In an air-powered crimping press a lever on a cross shaft straightens a toggle, and a fixed stop must end its swing 0.5 mm of ram travel before the toggle is straight, up to 1,000 times an hour. The stop's axis lies 66.3 mm behind the shaft's and 57.6 mm above it, across two side plates 10 mm thick and 52 mm apart, which may be bored to suit; the lever has two cheeks, each 12 mm thick and 16.4 mm apart, centred between the plates, whose rounded ends of 12.5 mm radius come to rest with their centre 18.5 mm from the stop's axis. With empty dies at 6 bar the cheeks press on it with 2.9 kN together, and since the frame is closed around it for good, it must stay put without attention; 300 a year.

The position of the lever's ends leaves 18.5 - 12.5 = 6 mm for the stop's radius, so the pin is 12 mm in diameter across the gap.

Each cheek presses with 1.45 kN, 16.8 mm from the middle of its plate. That bends the pin with 24 N m, or about 143 N/mm² in the 12 mm body.

The ends are stepped down to 9.96 mm for 10 mm holes. The shoulders, 51.9 mm apart, trap the pin between the plates with 0.1 mm of play, so it needs no clip or screw. At 72 mm over all, the ends finish flush with the outside.

Wear here would let the toggle come nearer to straight and raise the force. The pin is therefore turned from 16MnCr5, case-hardened and ground: a hard skin for the repeated blows, over a tough core. Small undercuts beside the shoulders let the grinding wheel run out.

The part in OpenSCAD (millimetres):

```openscad
// Stop pin. Ends the lever's swing with the dies shut.

$fn = 96;
eps = 0.01;

HANDS = [-1, 1];  // left, right
RUN = 0.04;
PIN_LEAD = 0.8;
// centre holes, in pins longer than so many diameters
CENTRE_D = 3;
FREE_LENGTH = 4;
GAP = 52;
PLATE_T = 10;
OUTER = GAP / 2 + PLATE_T;
SHOULDERS = GAP - 0.1;  // of the bars and pins that lie captive between the plates
// where the wheel runs out at a ground shoulder
UNDERCUT_W = 1;
UNDERCUT_DEPTH = 0.2;
STOP_PIN_D = 12;
STOP_PIN_END_D = 10;

d = STOP_PIN_D;
length = SHOULDERS;
end_d = STOP_PIN_END_D - RUN;
over_all = 2 * OUTER;

// A conical hole up from z = 0.
module sink(d, angle = 90) {
    slope = tan(angle / 2);
    translate([0, 0, -eps])
        cylinder(h = d / 2 / slope + eps, r1 = d / 2 + eps * slope, r2 = 0);
}

module pin(d, length) {
    difference() {
        hull() {
            cylinder(d = d, h = length - 2 * PIN_LEAD, center = true);
            cylinder(d = d - 2 * PIN_LEAD, h = length, center = true);
        }
        if (length > FREE_LENGTH * d)
            translate([0, 0, -length / 2])
                sink(CENTRE_D, 60);
    }
}

// Beside the shoulders at z = +-shoulder.
module undercuts(d, shoulder) {
    for (hand = HANDS)
        translate([0, 0, hand * (shoulder + (UNDERCUT_W - eps) / 2)])
            difference() {
                cylinder(r = d, h = UNDERCUT_W + eps, center = true);
                cylinder(r = d / 2 - UNDERCUT_DEPTH, h = UNDERCUT_W + 1, center = true);
            }
}

union() {
    difference() {
        pin(end_d, over_all);
        undercuts(end_d, length / 2);
    }
    cylinder(d = d, h = length, center = true);
}
```
